This compound gear is the last but one in a micro servo's train and turns freely on a fixed, greased 1.2 mm steel pin. Take the plane of its underside as datum. On a parallel axis 6.0 mm away, a ten-tooth pinion of module 0.3 (shift +0.35) drives it at 3:1 and reaches up to 2.1 mm; above that, from 2.2 to 6.1 mm, it drives a 25-tooth output wheel of module 0.35 (shift +0.28) at 3.125:1. Another wheel passes 0.2 mm below, a thrust face lies at -0.05 mm and the housing's ceiling at 6.3 mm. At stall the output wheel takes 0.226 N m, for 1 s at most before the controller cuts it to 0.075 N m, at up to 50 °C and in damp air. Annual quantity: 50,000.

The small pinion decides this part. It passes 0.226 N m to a wheel of 4.55 mm working radius, so one tooth may carry 50 N. Over 3.9 mm of face at module 0.35, its root sees about 75 MPa. Acetal would yield, so the gear is moulded in glass-filled nylon, which breaks at about 110 MPa when damp. At 50 °C that falls to about 80 MPa, which leaves only 5 MPa in hand, and at the notch of the root the stress peaks at about 115 MPa, above either strength. Damp nylon gives a little there before it cracks, but hot stalls must be short and few. The controller's cut to 0.075 N m after 1 s brings the root down to about 25 MPa and the notch to about 38 MPa. That keeps each stall short, but nothing keeps them few, so damp moulded gears must first be stalled time after time at 50 °C. If a root cracks, the gear needs nylon with 50% glass, about a quarter stronger, and the same trial again.

The ratios give 30 teeth below and eight above. The pinion is shifted outward by 0.45 modules, which thickens its roots, and every root is fully rounded.

The wheel is 2.0 mm wide and stays 0.2 mm under the output wheel. The whole gear is 6.2 mm tall, 0.1 mm short of the ceiling.

The bore is reamed to 1.23 mm, because more play would open both meshes. The gate sits in a pocket 0.45 mm deep, so its scar cannot touch the wheel passing below.

The part in build123d (millimetres):

```python
"""Third gear."""

from collections import namedtuple
from math import acos, cos, degrees, pi, radians, sin, tan
from build123d import *

LEAD_IN, BORE_LEAD_IN = 0.3, 0.15
Teeth = namedtuple("Teeth", "count shift addendum foot")
Stage = namedtuple("Stage", "module pinion wheel")
STAGE_3 = Stage(0.3, Teeth(10, 0.35, 1.0, 0.35), Teeth(30, -0.35, 1.0, 0.9))
STAGE_4 = Stage(0.35, Teeth(8, 0.45, 0.85, 0.35), Teeth(25, 0.28, 1.05, 0.4))  # its shifts spread it to stage 3's centre distance
PRESSURE_ANGLE = 20
BACKLASH = 0.1  # modules
FACE_1, FACE_2, FACE_3, FACE_4 = 0.8, 1.2, 2.0, 3.9  # widths of the wheels
WHEEL_GAP, END_PLAY = 0.2, 0.05
RUN_PLAY = 0.03
GEAR_1_Z = 17.0
GEAR_2_Z = GEAR_1_Z + FACE_1 + WHEEL_GAP
GEAR_3_Z = GEAR_2_Z + FACE_2 + WHEEL_GAP
OUTPUT_Z = GEAR_3_Z + FACE_3 + WHEEL_GAP
SHOULDER_H = 0.1  # keeps the bearing's outer ring off the output wheel
BEARING_FLOAT = 0.1  # play above that bearing, so that closing the housing can't clamp the output
BEARING_Z = OUTPUT_Z + FACE_4 + SHOULDER_H
CEILING_Z = BEARING_Z + BEARING_FLOAT
GATE_X, GATE_POCKET_D, GATE_POCKET_DEPTH, GATE_FLOOR = 2.8, 1.6, 0.45, 0.5  # keeps the gate's scar off the next wheel
PIN_D = 1.2
ON_BASE = (Align.CENTER, Align.CENTER, Align.MIN)


def polar(radius, angle):
    return radius * cos(radians(angle)), radius * sin(radians(angle))


def lead_in(d, way=1, size=LEAD_IN):
    """The cone that chamfers the mouth of a hole of diameter d, which runs up (1) or down (-1) from the origin."""
    return Solid.make_cone(d / 2 + size, d / 2, size, Plane((0, 0, 0), z_dir=(0, 0, way)))


def tip_radius(module, gear):
    return module * (gear.count / 2 + gear.shift + gear.addendum)


def gear_outline(module, gear, first=0.0):
    """Involute teeth with fully rounded roots, thinned by half the backlash, with one tooth at the angle `first`."""
    alpha = radians(PRESSURE_ANGLE)
    pitch_r = module * gear.count / 2
    base_r, foot_r, tip_r = pitch_r * cos(alpha), pitch_r - module * gear.foot, tip_radius(module, gear)
    thickness = module * (pi / 2 + 2 * gear.shift * tan(alpha) - BACKLASH / 2)
    step = 360 / gear.count

    def half_angle(r):
        roll = acos(min(base_r / r, 1))
        return degrees(thickness / (2 * pitch_r) + tan(alpha) - alpha - tan(roll) + roll)

    radii = [tip_r + (foot_r - tip_r) * k / 7 for k in range(8)]
    with BuildLine(mode=Mode.PRIVATE) as tooth:
        for side in (-1, 1):
            flank = Spline(*[polar(r, side * half_angle(r)) for r in radii])
        ThreePointArc(*[polar(tip_r, side * half_angle(tip_r)) for side in (-1, 0, 1)])
        TangentArc(flank @ 1, polar(foot_r, step - half_angle(foot_r)), tangent=flank % 1)
    return Face(Wire([edge.rotate(Axis.Z, first + k * step) for k in range(gear.count) for edge in tooth.edges()]))


def wheel_outline(stage):
    """A stage's wheel, with a tooth toward +x."""
    return gear_outline(stage.module, stage.wheel)


def pinion_outline(stage):
    """A stage's pinion, with a gap toward -x."""
    return gear_outline(stage.module, stage.pinion, 180 + 180 / stage.pinion.count)


def gate_depth(face):
    """Of the gate's pocket in a wheel of this width."""
    return min(GATE_POCKET_DEPTH, face - GATE_FLOOR)


wheel_stage = STAGE_3
face = FACE_3
pinion_stage = STAGE_4
height = CEILING_Z - GEAR_3_Z - 2 * END_PLAY
shaft_d = PIN_D

with BuildPart() as gear:
    extrude(wheel_outline(wheel_stage), amount=face, dir=(0, 0, 1))
    extrude(pinion_outline(pinion_stage), amount=height, dir=(0, 0, 1))
    Cylinder((shaft_d + RUN_PLAY) / 2, height, align=ON_BASE, mode=Mode.SUBTRACT)
    add(lead_in(shaft_d + RUN_PLAY, size=BORE_LEAD_IN), mode=Mode.SUBTRACT)
    with Locations((GATE_X, 0)):
        Cylinder(GATE_POCKET_D / 2, gate_depth(face), align=ON_BASE, mode=Mode.SUBTRACT)

result = gear.part
```
